We need the pieces that hold a drone's two fixed arms in its hub. Each arm is a 25 mm laminate tube with a 1 mm wall, lying midway between two flat plates, whose inner faces are 32 mm apart. It is held at two stations, 52 and 94 mm from the hub's centre, and each station takes a pair of pieces, one above the tube and one below.

At each station both plates have 3.4 mm holes for M3 bolts, 17 mm either side of the arm's axis. The lower plate also has a 2.6 mm hole on the axis for a 2.5 mm locating pin, which the lower piece must hold firmly. At the inner station the pin reaches into the tube and fixes its position and roll.

The rotor lifts with up to 35 N at 480 mm from the centre. That puts 35 x 428 / 42 = 357 N on the outer station. Outdoor use. We need 40 pieces a year.

The piece has to pass 357 N from a thin tube into a plate without crushing the tube. I mill it from 6061 aluminium as a flat profile 8 mm thick. Over the 25 mm tube that gives a bearing pressure of 357 / (25 x 8) = 1.8 MPa from the lift alone.

Each piece is 15.7 mm high, so a pair leaves 0.6 mm between its halves. The bolts therefore squeeze the tube, and the halves never meet first. Only the torque limits that squeeze: tighten to 0.3 N m beyond the nut's running torque, which gives about 0.3 / (0.2 x 0.003) = 500 N per bolt. With the lift, the tube then bears at most (2 x 500 + 357) / (25 x 8) = 6.8 MPa. That is 1357 / (2 x 8 x 1) = 85 MPa in its wall, and the laminate stands about 200 MPa. A usual 1 N m would put 208 MPa there from the bolts alone, and could crush the tube. At 42 mm wide there are 2.3 mm of metal outside each bolt hole, and 2.8 mm remain between hole and bore.

The crown over the tube is 3.5 mm thick and has a 2.48 mm hole, a press fit for the 2.5 mm pin. Only the lower pieces use it, but drilling it in all of them makes upper and lower pieces the same. That leaves one profile, one drilling jig and one spare to keep.

The part in OpenSCAD (millimetres):

```openscad
// Arm clamp. The upper half; the tube's axis is x.

$fn = 96;

M3_CLEAR = 3.4;
DOWEL_SEAT = 2.48;
TUBE_D = 25;
HUB_GAP = 32;
CLAMP_SCREW_Y = 17;
CLAMP_T = 8;
CLAMP_W = 42;
CLAMP_GAP = 0.6;

eps = 0.01;

module profile() {
    difference() {
        translate([-CLAMP_W / 2, CLAMP_GAP / 2])
            square([CLAMP_W, (HUB_GAP - CLAMP_GAP) / 2]);
        circle(d = TUBE_D);
    }
}

module hole(d) {
    cylinder(d = d, h = HUB_GAP / 2 + eps);
}

difference() {
    rotate([90, 0, 90])
        linear_extrude(CLAMP_T, center = true)
            profile();
    for (y = [-CLAMP_SCREW_Y, CLAMP_SCREW_Y])
        translate([0, y, 0])
            hole(M3_CLEAR);
    hole(DOWEL_SEAT);
}
```
